Backbone of a robot's taping head. Datum: tool face centre; x outward, z upward; mm.

- Post: flat face at z -40, with M10 threads at x 165 and 275, y ±23, and 8 mm dowels at x 160 and 280.
- Motor, 7.5 kg: stands on the same plane at x 390, 80 pilot, four M6 threads on a 100 circle, shaft down to z -85.
- Winding ring: axis at x 840, in a ball bearing 100 x 125 x 13 whose upper face is level with z -40. A clamp ring holds it from above, with six M6 screws on a 148 circle.
- Belt: 20 wide, z -82 to -62, from a 60 pulley to the 172 ring, with a tension roller on an M8 screw at x 607, y 51.
- Bar sensor: stands on the plane z -40 and looks toward the ring's axis; two M6 screws, at x 569, y -59 and x 651, y -41.
- Terminal box: hangs below the belt's cover on two M6 screws at x 140 and 310, y 0, which pass through the cover into this part.
- The ring turns at 150 rpm with 10 N m. The bar passes through it.
- Belt must be shielded from tape dust.
- 600 a year.

Motor, post and bearing all refer to one plane, so a single plate can carry them. I mill it from 48 mm 6061-T6, which is light at the arm's end and needs no pattern. Its outline widens from 55 mm radius at the post to 130 mm round the ring.

A pocket 32 mm deep, open below, holds the belt and takes a sheet cover. Its wall is about 17 mm thick, enough for the cover's M6 threads. The 16 mm floor holds the 13 mm bearing over a 3.25 mm shoulder. Bearings of this bore may be up to 0.2 mm narrower; in a seat 12.97 mm deep they would lie up to 0.17 mm below the face, and the clamp ring would miss them. So the seat is 12.75 mm deep: every bearing stands 0.05 to 0.25 mm proud and is gripped.

The belt runs 6 mm from the floor and passes over the motor's screws, so their heads are sunk 7 mm. The post's screws have deep counterbores, with 25 mm of plate under their heads.

CAD program (CadQuery, mm):

```python
"""Head body."""

import math
import cadquery as cq

TIGHT = 0.03
LEAD = 1  # lead-in of seats and pilots
PITCH = {3: 0.5, 4: 0.7, 5: 0.8, 6: 1, 8: 1.25, 10: 1.5, 12: 1.75, 16: 2, 20: 2.5, 24: 3, 30: 2}  # M30 is a fine thread
CLEAR = {3: 3.4, 4: 4.5, 5: 5.5, 6: 6.6, 8: 9, 10: 11, 12: 13.5, 16: 17.5}
CENTRE = (0, 0)


def polar(r, angle, centre=CENTRE):
    return centre[0] + r * math.cos(math.radians(angle)), centre[1] + r * math.sin(math.radians(angle))


def circle_of(count, d, start=0, centre=CENTRE):
    return [polar(d / 2, start + 360 * k / count, centre) for k in range(count)]


def corners(w, h, centre=CENTRE):
    return [(centre[0] + a * w / 2, centre[1] + b * h / 2) for a, b in ((1, -1), (1, 1), (-1, 1), (-1, -1))]


HEAD_Z, HEAD_POCKET_Z = (-88, -40), -56
HEAD_MOTOR, RING = (390, 0), (840, 0)
HEAD_SIDE = [(165, 0, 55), (*RING, 130)]
HEAD_POCKET = [(*HEAD_MOTOR, 63), (*RING, 113)]
HEAD_COVER_SCREWS = [(x, s * y) for x, y in ((130, 28), (385, 71), (600, 95), polar(122, 90, RING), polar(122, 28, RING)) for s in (1, -1)]
BODY_SCREWS = corners(110, 46, (220, 0))
BODY_DOWELS = [(160, 0), (280, 0)]
HEAD_MOTOR_SCREWS, HEAD_MOTOR_SINK = circle_of(4, 100, 45, HEAD_MOTOR), 7  # the belt passes over their sunk heads
TENSIONER = (600, 51)
TENSIONER_THROW = 7
TENSIONER_SCREW = (TENSIONER[0] + TENSIONER_THROW, TENSIONER[1])
RING_BEARING = (100, 125, 13)  # ball bearing 61820
RING_PROUD = 0.25  # of a bearing of the full 13; its width may be up to 0.2 less
RING_CLAMP_SCREWS = circle_of(6, 148, 30, RING)
BOX_ON_HEAD = (280, 0)
SENSOR_AT = (610, -50)
SENSOR_SCREWS = [(-42, 0), (42, 0)]
SENSOR_AIM = math.degrees(math.atan2(RING[1] - SENSOR_AT[1], RING[0] - SENSOR_AT[0]))  # at the ring's axis
SENSOR_HOLES = [polar(x, SENSOR_AIM, SENSOR_AT) for x, _ in SENSOR_SCREWS]


def prism(outline, low, high):
    """Two circles on the X axis, joined by their outer tangents."""
    (u0, v0, r0), (u1, v1, r1) = outline
    a = math.degrees(math.acos((r0 - r1) / (u1 - u0)))
    return (
        cq.Workplane("XY", origin=(0, 0, low))
        .moveTo(*polar(r0, a, (u0, v0)))
        .threePointArc((u0 - r0, v0), polar(r0, -a, (u0, v0)))
        .lineTo(*polar(r1, -a, (u1, v1)))
        .threePointArc((u1 + r1, v1), polar(r1, a, (u1, v1)))
        .close()
        .extrude(high - low)
    )


def from_below(level):
    return cq.Workplane(cq.Plane(origin=(0, 0, level), xDir=(1, 0, 0), normal=(0, 0, -1)))


def tap_drill(d):
    return math.ceil((d - PITCH[d]) * 10 - 0.01) / 10


top = cq.Workplane("XY", origin=(0, 0, HEAD_Z[1]))

body = prism(HEAD_SIDE, *HEAD_Z).cut(prism(HEAD_POCKET, HEAD_Z[0] - 1, HEAD_POCKET_Z))

# Ring bearing seat
body = (
    body.copyWorkplane(top)
    .pushPoints([RING])
    .cboreHole(116, RING_BEARING[1] - TIGHT, RING_BEARING[2] - RING_PROUD)  # even the narrowest bearing stands proud of it, for its clamp to grip
    .faces(">Z")
    .edges(cq.selectors.RadiusNthSelector(1))
    .chamfer(LEAD)
)

# Dowels and screws from the top
body = (
    body.copyWorkplane(top)
    .pushPoints(BODY_DOWELS)
    .hole(8, 12)
    .pushPoints([TENSIONER_SCREW])
    .hole(8)
    .pushPoints([*RING_CLAMP_SCREWS, *SENSOR_HOLES])
    .hole(6)
)

# Motor pilot and screws, from the pocket's floor
body = (
    body.copyWorkplane(from_below(HEAD_POCKET_Z))
    .pushPoints([HEAD_MOTOR])
    .cskHole(80, 80 + 2 * LEAD, 90)
    .pushPoints(HEAD_MOTOR_SCREWS)
    .cboreHole(CLEAR[6], 11, HEAD_MOTOR_SINK)
)

# Body screws, and tapped holes with their tap drill's run-out
body = (
    body.copyWorkplane(from_below(HEAD_Z[0]))
    .pushPoints(BODY_SCREWS)
    .cboreHole(CLEAR[10], 17, HEAD_Z[1] - 25 - HEAD_Z[0])
    .pushPoints([*HEAD_COVER_SCREWS, *((BOX_ON_HEAD[0] + x, 0) for x in (-140, 30))])
    .cboreHole(tap_drill(6), 6, 14, 14 + 2 * PITCH[6])
)

result = body
```
